Three sample vials must hang where three needles come down. The vials are 10.8 mm across under a 13.2 mm rim and 40 long; users put them in and take them out with one hand, and may press with 20 N.

From the front of a sheet-metal wall, x forward, y from the middle needle, z up from the bench: the needles are at x 14.5, y ±22 and x 38.5, y 0. The rims' undersides belong at z 149. The wall is 2.5 thick and has upright slots for 2.9 mm tapping screws at y ±14.5, z 95 and y 0, z 142.5, so that height can be set. Neighbours leave y ±33, and z 75 to 165. Buffer drips on it. We need 1,200 a year.

A user who loads with one hand should not have to thread a vial through a hole, so each hangs in a fork that is open to the front. The slots are 11.2 mm wide at the vial, which leaves 0.2 mm each side, and slightly wider at the mouth.

At 1,200 a year it is moulded in ABS with a straight pull away from the wall. The shelf therefore tapers, from about 4 mm at the back to 3 at the front, and its top falls by half a millimetre, which leaves the middle vial only 0.25 mm lower than the others. A rib supports the middle fork, which reaches furthest. Even without it, 20 N on that vial gives 20 x 16 / 38 = 8 MPa where the fork narrows, low for ABS.

The back plate is 2.5 mm thick and 62 wide. Three bosses take the screws from behind, 9 mm deep. The scalloped foot is cored from behind to keep its walls thin. Its roof falls toward the front, so the middle core ends 29.5 mm from the wall, which leaves 1.4 mm over the core's front corners. A core 3 mm longer would leave 0.6 mm, too little to fill surely in ABS.

The model, in build123d:

```python
"""Vial holder. Origin: on the bench, under the middle needle's y. x runs rearward, against the brief's, and the wall's front is at x -43.5.
Only VIAL_SCREWS has its y from elsewhere: there the middle needle is at NEEDLE_Y."""

import math
from build123d import *

WALL = 2.5  # thickness of the back plate
MOULD_DRAFT = 1
NEEDLE_Y = -35.5
TRAY_Z = 74.5
VIAL_WALL = -43.5
VIAL_Z = 149
SHELF_T = 4
VIAL_SCREWS, VIAL_FOOT = [(NEEDLE_Y - 14.5, 95), (NEEDLE_Y + 14.5, 95), (NEEDLE_Y, 142.5)], TRAY_Z + 2
ADD, CUT, KEEP = Mode.ADD, Mode.SUBTRACT, Mode.INTERSECT
AXES = {"x": (1, 0, 0), "y": (0, 1, 0), "z": (0, 0, 1)}


class Via(tuple):
    """A point of a contour that an arc passes through."""


def contour(*points):
    """A face from its corners (u, v), rounded corners (u, v, radius) and Via points."""
    at, runs = [Vector(p[0], p[1]) for p in points], []
    for k, p in enumerate(points):
        if len(p) == 3 and p[2]:
            a, b = (at[k - 1] - at[k]).normalized(), (at[(k + 1) % len(at)] - at[k]).normalized()
            half = math.acos(a.dot(b)) / 2
            runs.append([at[k] + a * (p[2] / math.tan(half)), at[k] + (a + b).normalized() * (p[2] / math.sin(half) - p[2]), at[k] + b * (p[2] / math.tan(half))])
        else:
            runs.append([at[k]])
    edges = []
    for k, run in enumerate(runs):
        ahead = runs[(k + 1) % len(runs)][0]
        if isinstance(points[k], Via):
            edges.append(Edge.make_three_point_arc(runs[k - 1][-1], run[0], ahead))
            continue
        if len(run) == 3:
            edges.append(Edge.make_three_point_arc(*run))
        if not isinstance(points[(k + 1) % len(runs)], Via) and (ahead - run[-1]).length > 1e-6:
            edges.append(Edge.make_line(run[-1], ahead))
    face = Face(Wire(edges))
    return face if face.normal_at().Z > 0 else -face


def oblong(u0, u1, v0, v1, radius=0):
    return contour((u0, v0, radius), (u1, v0, radius), (u1, v1, radius), (u0, v1, radius))


def disc(centre, d):
    return Face(Wire.make_circle(d / 2, Plane(origin=(*centre, 0))))


def grown(face, amount):
    return Face(face.outer_wire().offset_2d(amount, kind=Kind.INTERSECTION)) if amount else face


def plane(axis, at):
    """The sketch plane across an axis. Its u and v are y, z for "x"; x, z for "y"; x, y for "z"."""
    return {"x": Plane.YZ, "y": Plane.XZ, "z": Plane.XY}[axis].offset(-at if axis == "y" else at)


def prism(axis, start, end, *faces, mode=ADD):
    """Sketches the faces across an axis, and extrudes them from start to end."""
    with BuildSketch(plane(axis, start)) as sketch:
        add(list(faces))
    extrude(sketch.sketch, amount=end - start, dir=AXES[axis], mode=mode)


def drafted(axis, start, end, face, degrees, mode=ADD):
    """The same, narrowing toward the end by a draft angle."""
    if degrees < 0:  # one that widens is drawn from its wide end
        return drafted(axis, end, start, grown(face, abs(end - start) * math.tan(math.radians(-degrees))), -degrees, mode)
    base = plane(axis, start) * face
    if base.normal_at().dot(Vector(AXES[axis])) * (end - start) < 0:
        base = -base
    extrude(base, amount=abs(end - start), taper=degrees, mode=mode)


def rods(axis, start, end, centres, d, mode=ADD):
    prism(axis, start, end, *[disc(c, d) for c in centres], mode=mode)


def vial_seat(x):
    """The height of the vial shelf, which has draft."""
    return VIAL_Z - (VIAL_WALL - WALL - x) * math.tan(math.radians(0.6))


back, front = VIAL_WALL, VIAL_WALL - WALL

def both(*half):
    return contour(*half, *[(p[0], -p[1], *p[2:]) for p in half[::-1]])

with BuildPart() as holder:
    drafted("x", back, front, oblong(-31, 31, VIAL_FOOT, 162, 2), 2)
    with BuildPart():  # the forks that the vials hang in
        prism("z", 140, 150, both((front + 1, 30.8), (-66, 30.5, 1.2), (-66, 27.7, 1.2), (-52.5, 27.5, 5.4), (-52.5, 16.5, 5.4), (-66, 16.3, 1.5), (-66, 9, 3), (-91, 8.6, 1.2), (-91, 5.8, 1.2), (-76.5, 5.5, 5.4)))
        prism("y", -35, 35, contour((front + 1, vial_seat(front + 1)), (-95, vial_seat(-95)), (-95, 2 * VIAL_Z - SHELF_T - vial_seat(-95)), (front + 1, VIAL_Z - SHELF_T)), mode=KEEP)
    drafted("x", front + 1, -55, disc((0, VIAL_SCREWS[-1][1]), 6.2), MOULD_DRAFT)
    with BuildPart():  # a rib under the middle fork
        drafted("x", front + 1, -75, oblong(-1.3, 1.3, 130, VIAL_Z - 2), 0.6)
        prism("y", -2, 2, contour((front + 1, 135), (-75, VIAL_Z - SHELF_T), (-75, VIAL_Z), (front + 1, VIAL_Z)), mode=KEEP)
    with BuildPart():  # the scalloped foot
        prism("z", 80, 110, both((front + 1, 30.6), (-66, 30.2, 1), (-66, 27.6, 1), (-55, 27, 4), (-55, 13.5, 4), (-88, 9.4, 1), (-88, 7, 1), (-74, 6.2, 5.5)))
        prism("y", -35, 35, contour((front + 1, 106), Via((-70, 103)), (-90, 95), (-90, 87.5), (front + 1, 86)), mode=KEEP)
    with BuildPart(mode=CUT):
        drafted("x", back, -73, oblong(-10.2, 10.2, 89, 102.3), 3)  # ends where the falling roof is still 1.4 thick
        rods("z", 80, 110, [(-80, 0)], 16, CUT)
    for side in (-1, 1):
        drafted("x", back, -52.5, oblong(*sorted((side * 12, side * 28)), 89, 102.5), 2, CUT)
    for y, z in VIAL_SCREWS[:2]:
        drafted("x", -52.5, back, disc((y - NEEDLE_Y, z), 6.2), MOULD_DRAFT)
    for y, z in VIAL_SCREWS:
        drafted("x", back, -52.5, disc((y - NEEDLE_Y, z), 2.35), 0.5, CUT)

result = holder.part
```
